This part is the long link between a robot's forearm reducer and its wrist; 600 are needed a year. Lengths count forward from its rear face, and angles anticlockwise as seen from behind, with 0° to the right.

- Rear: reducer output with a centring boss 166 mm across and 6 high, and fifteen M10 threads on a 216 mm circle, in three groups of five at 16° steps, centred on 30°, 150° and 270°. Coolant must not enter.
- Front, at 1,045 mm: wrist flange of 182 mm with ten M8 threads on 158 mm, the first at 18°, and an 8 mm dowel on that circle at 0°. A collar of 118 mm stands 6 mm out of it. Round the collar, an O-ring of 125 x 3 mm in the wrist flange's face seals against this part.
- A drive shaft, 45 mm at its widest, turns inside.
- An 8 mm gauge pin goes in from the front, through this part at radius 172 mm, at 180°, and into a blind hole in the elbow housing, 64 mm behind the rear face.
- Load: 1,080 N at 1,780 mm and 550 N at 1,300 mm, with 1,750 N m of twist at peak.
- 20 kg at most.

The mass limit rules out iron: the same shape would weigh 43 kg. In A356 it weighs about 16. Sand casting round one straight core gives both flanges and the taper in one piece, with no welds in the load path.

The bending moment grows toward the rear, so the tube does too: 124 mm across at the front, 140 in the middle and 174 at the rear flange. Its wall stays at 11 to 12 mm, which fills and freezes evenly. At the middle the moment is 1,080 × 1.24 + 550 × 0.76 = 1,760 N m on a section modulus of 133,000 mm³. That is 13 MPa, so stiffness and casting set the wall, not strength.

The rear flange is 270 mm across and 25 thick, with an 8 mm deep pilot bore and an O-ring groove round it. The front flange is 22 mm thick, recessed 6.5 mm for the collar. Holes are plain, 11 and 9 mm, since the threads lie in the neighbours. A small lug on the rear flange carries the gauge pin's hole.

The part in build123d (millimetres):

```python
"""Forearm tube. x counts backward from the wrist centre: the front face lies at 255 and the rear face at 1300."""

import math
from functools import cache
from typing import NamedTuple
from build123d import *

PX = (1, 0, 0)
NX = (-1, 0, 0)
PY = (0, 1, 0)
TAP_DRILL = {3: 2.5, 4: 3.3, 5: 4.2, 6: 5, 8: 6.8, 10: 8.5, 12: 10.2, 16: 14, 20: 17.5, 24: 21}


def facing(way, x=0, y=0, z=0):
    """The plane through a point that looks along one of the six ways."""
    return Plane((x, y, z), x_dir=PY if way[0] else PX, z_dir=way)


def polar(radius, angle):
    return radius * math.cos(math.radians(angle)), radius * math.sin(math.radians(angle))


def circle_of(radius, count, first=0):
    return [polar(radius, first + 360 * k / count) for k in range(count)]


def three_groups(radius, each, step, first=0):
    """A cycloidal reducer's carrier screws: one group between each two of its three crankshafts."""
    return [polar(radius, first + 120 * g + step * (k - (each - 1) / 2)) for g in range(3) for k in range(each)]


class Holes(NamedTuple):
    """Like holes in one face. With a thread length, d is the thread; sink is a counterbore's diameter and depth."""
    face: Plane
    spots: list
    d: float
    depth: float
    thread: float = 0
    sink: tuple = (0, 0)

    def places(self, lift=0):
        return [self.face.location * Pos(u, v, lift) for u, v in self.spots]

    def seats(self):
        return self.places(-self.sink[1])


class Bore(NamedTuple):
    """A stepped bore in a face: (diameter, depth) from the mouth inward, with a lead-in chamfer."""
    face: Plane
    steps: list
    lead: float = 1


class Groove(NamedTuple):
    """A groove in a face for an O-ring of this inner diameter."""
    face: Plane
    d: float

    def seat(self):
        return self.face.offset(CORD / 2 - GROOVE_DEPTH).location


FOREARM_L = 1425  # from the wrist centre back to a point above the elbow, 125 behind the tube's rear face
ZERO_PINS = (10, 10, 10, 8, 8, 5)
END_PLAY = 0.5
CORD = 3
GROOVE_W = 4
GROOVE_DEPTH = 2.3
CARRIER_4_PILOT = 166
CARRIER_4_SPOTS = three_groups(108, 5, 16, 30)
ZERO_4_R, ZERO_LUG_R = 172, 12
TUBE_ROOT, TUBE_END = FOREARM_L - 125, 255
TUBE_ROOT_R, TUBE_WAIST, TUBE_END_R, TUBE_WALL = 87, (70, 760), 62, 11
TUBE_FLANGE_R, TUBE_FLANGE_T, NECK_FLANGE_R, TUBE_END_T = 135, 25, 91, 22
NECK_SPOTS, NECK_DOWEL_SPOTS = circle_of(79, 10, 18), [(79, 0)]
CARTRIDGE_COLLAR = 118
CARTRIDGE_LIP = 6
TUBE_SEATS = [Bore(facing(PX, TUBE_ROOT), [(CARRIER_4_PILOT, 8)]), Bore(facing(NX, TUBE_END), [(CARTRIDGE_COLLAR, CARTRIDGE_LIP + END_PLAY)])]
TUBE_HOLES = [Holes(TUBE_SEATS[0].face, CARRIER_4_SPOTS, 11, TUBE_FLANGE_T), Holes(TUBE_SEATS[1].face, NECK_SPOTS, 9, TUBE_END_T)]
TUBE_DOWEL = Holes(TUBE_SEATS[1].face, NECK_DOWEL_SPOTS, 8, 11)
TUBE_ZERO = Holes(TUBE_SEATS[0].face, [(-ZERO_4_R, 0)], ZERO_PINS[3], TUBE_FLANGE_T)
TUBE_GROOVE = Groove(TUBE_SEATS[0].face, 180)


def outline(corners, plane=Plane.XZ):
    """A polygon of corners (u, v) or (u, v, fillet radius)."""
    ends = []
    for before, here, after in zip(corners[-1:] + corners[:-1], corners, corners[1:] + corners[:1]):
        p = Vector(*here[:2])
        if len(here) == 2:
            ends.append([p])
            continue
        a, b = (Vector(*before[:2]) - p).normalized(), (Vector(*after[:2]) - p).normalized()
        half = math.acos(a.dot(b)) / 2
        run = here[2] / math.tan(half)
        ends.append([p + a * run, p + (a + b).normalized() * (here[2] / math.sin(half) - here[2]), p + b * run])
    return closed(ends, plane)


def belt(circles, plane=Plane.XZ):
    """The outline that a belt takes round circles (u, v, radius), listed anticlockwise."""
    leave = [math.degrees(math.atan2(b[1] - a[1], b[0] - a[0]) - math.acos((a[2] - b[2]) / math.dist(a[:2], b[:2]))) for a, b in zip(circles, circles[1:] + circles[:1])]
    return closed([[Vector(u, v) + Vector(*polar(r, come + f * ((go - come) % 360))) for f in (0, 0.5, 1)] for (u, v, r), come, go in zip(circles, leave[-1:] + leave, leave)], plane)


def closed(stretches, plane=Plane.XY):
    """A face bounded by points and three-point arcs, with straight lines between them."""
    edges = []
    for here, after in zip(stretches, stretches[1:] + stretches[:1]):
        if len(here) == 3:
            edges.append(Edge.make_three_point_arc(*here))
        if (Vector(here[-1]) - Vector(after[0])).length > 1e-6:
            edges.append(Edge.make_line(here[-1], after[0]))
    face = Face(Wire(edges))
    return plane.location * (face if face.normal_at().Z > 0 else -face)


def spun(corners, plane=Plane.XY):
    """The solid that corners (radius, height) sweep about a plane's normal."""
    with BuildPart() as body:
        revolve(outline(corners), axis=Axis.Z)
    return plane.location * body.part


def drill(*patterns):
    for holes in patterns:
        steps = [holes.sink] * bool(holes.sink[0]) + ([(holes.d, holes.thread), (TAP_DRILL[holes.d], holes.depth)] if 0 < holes.thread < holes.depth else [(holes.d, holes.depth)])
        tool = spun(bore_corners(steps, 0))
        with Locations(*holes.places()):
            add(tool, mode=Mode.SUBTRACT)


def bore_corners(steps, lead):
    corners, top = [(0, 0)] + [(steps[0][0] / 2 + lead, 0)] * bool(lead), lead
    for d, depth in steps:
        corners += [(d / 2, -top), (d / 2, -depth)]
        top = depth
    return corners + [(0, -top)]


def bore(*bores):
    for b in bores:
        add(spun(bore_corners(b.steps, b.lead), b.face), mode=Mode.SUBTRACT)


def cut_grooves(*grooves):
    for groove in grooves:
        inner, outer = ((groove.d + CORD + s * GROOVE_W) / 2 for s in (-1, 1))
        add(spun([(inner, 0), (outer, 0), (outer, -GROOVE_DEPTH), (inner, -GROOVE_DEPTH)], groove.face), mode=Mode.SUBTRACT)


@cache
def tube_outside():
    root, end = TUBE_ROOT - TUBE_FLANGE_T, TUBE_END + TUBE_END_T
    with BuildPart() as tube:
        add(spun([(0, TUBE_END), (NECK_FLANGE_R, TUBE_END), (NECK_FLANGE_R, end), (TUBE_END_R, end, 6), (*TUBE_WAIST, 4000), (TUBE_ROOT_R, root, 8),
                  (TUBE_FLANGE_R, root), (TUBE_FLANGE_R, TUBE_ROOT), (0, TUBE_ROOT)], facing(PX)))
        extrude(belt([(-ZERO_4_R, 0, ZERO_LUG_R), (10 - TUBE_FLANGE_R, 0, ZERO_LUG_R + 6)], TUBE_ZERO.face), amount=-TUBE_FLANGE_T)
    return tube.part


@cache
def tube_room():
    return spun([(0, TUBE_END - 10), (TUBE_END_R - TUBE_WALL - 1, TUBE_END - 10), (TUBE_WAIST[0] - TUBE_WALL, TUBE_WAIST[1]), (TUBE_ROOT_R - TUBE_WALL, TUBE_ROOT + 10), (0, TUBE_ROOT + 10)], facing(PX))


with BuildPart() as tube:
    add(tube_outside())
    add(tube_room(), mode=Mode.SUBTRACT)
    bore(*TUBE_SEATS)
    cut_grooves(TUBE_GROOVE)
    drill(*TUBE_HOLES, TUBE_DOWEL, TUBE_ZERO)

result = tube.part
```
